Please design the runner on which a 55 kg outdoor robot slides when it grounds on a kerb. Three lie side by side lengthwise, so we need 180 a year.

Take x from the middle of the frame and z from the ground. Each end is joined to a cross bar, 16 mm round, whose axis lies at x = ±272 and z = 82. Two flat ties cross above the runner at x = -102 and 114, with their undersides at z = 56; it mustn't touch them under load. The robot has to pass over things 25 mm high, with some room for soft tyres.

Worst case: a stone under the middle of one runner carries half the weight, 270 N. It will scrape on concrete and stand wet.

The runner must be smooth underneath, rise at both ends and weld to round bars, so I bend it from S235 tube, 16 × 1.5.

Its straight part lies with its axis at z = 40. That gives 32 mm under it and 8 mm between its top and the ties. Toward its ends it rises at 40° to the bars, through bends of 120 mm radius, so an edge meets a gentle ramp and no corner.

With 270 N in the middle of a 544 mm span, taken as free at its ends, the moment is 36.7 N m. On 227 mm³ that is 162 MPa, under the yield of 235. It bows up by 2.4 mm, so it stays clear of the ties.

Both ends are coped to 16 mm, so they sit round the bars. They stop 4.5 mm short of the bars' axes, which spares them thin tips. So at the tube's top and bottom only the wall's inner edge touches the bar; its outer edge stands off by 1.2 mm, and the weld fills that groove. The coating will scrape off underneath; that is wear I accept.

The model, in CadQuery:

```python
"""Skid."""

import math

import cadquery as cq

TUBE_D = 16
TUBE_WALL = 1.5
SKID_R = 120
BAR_X = 272
BAR_Z = 82
SKID_Z = 40
SKID_KNEE_X = 222
COPE_D = 16
COPE_SHORT = 4.5

LEG_DIR = cq.Vector(BAR_X - SKID_KNEE_X, 0, BAR_Z - SKID_Z).normalized()
SKID_TIP = cq.Vector(BAR_X, 0, BAR_Z) - LEG_DIR * COPE_SHORT

# where the bends start and end, either side of the knee
BEND = SKID_R * math.tan(math.atan2(LEG_DIR.z, LEG_DIR.x) / 2)
BEND_X = SKID_KNEE_X + BEND * LEG_DIR.x
BEND_Z = SKID_Z + BEND * LEG_DIR.z
FLAT_X = SKID_KNEE_X - BEND

skid_path = (
    cq.Workplane("XZ")
    .moveTo(-SKID_TIP.x, SKID_TIP.z)
    .lineTo(-BEND_X, BEND_Z)
    .tangentArcPoint((-FLAT_X, SKID_Z), relative=False)
    .lineTo(FLAT_X, SKID_Z)
    .tangentArcPoint((BEND_X, BEND_Z), relative=False)
    .lineTo(SKID_TIP.x, SKID_TIP.z)
)

tube_end = cq.Plane(
    origin=(-SKID_TIP.x, 0, SKID_TIP.z),
    xDir=(0, 1, 0),
    normal=(LEG_DIR.x, 0, -LEG_DIR.z),
)

bars = (
    cq.Workplane("XZ")
    .pushPoints([(-BAR_X, BAR_Z), (BAR_X, BAR_Z)])
    .circle(COPE_D / 2)
    .extrude(TUBE_D, both=True)
)

skid = (
    cq.Workplane(tube_end)
    .circle(TUBE_D / 2)
    .circle(TUBE_D / 2 - TUBE_WALL)
    .sweep(skid_path)
    .cut(bars)  # coped to the bars
)

result = skid
```
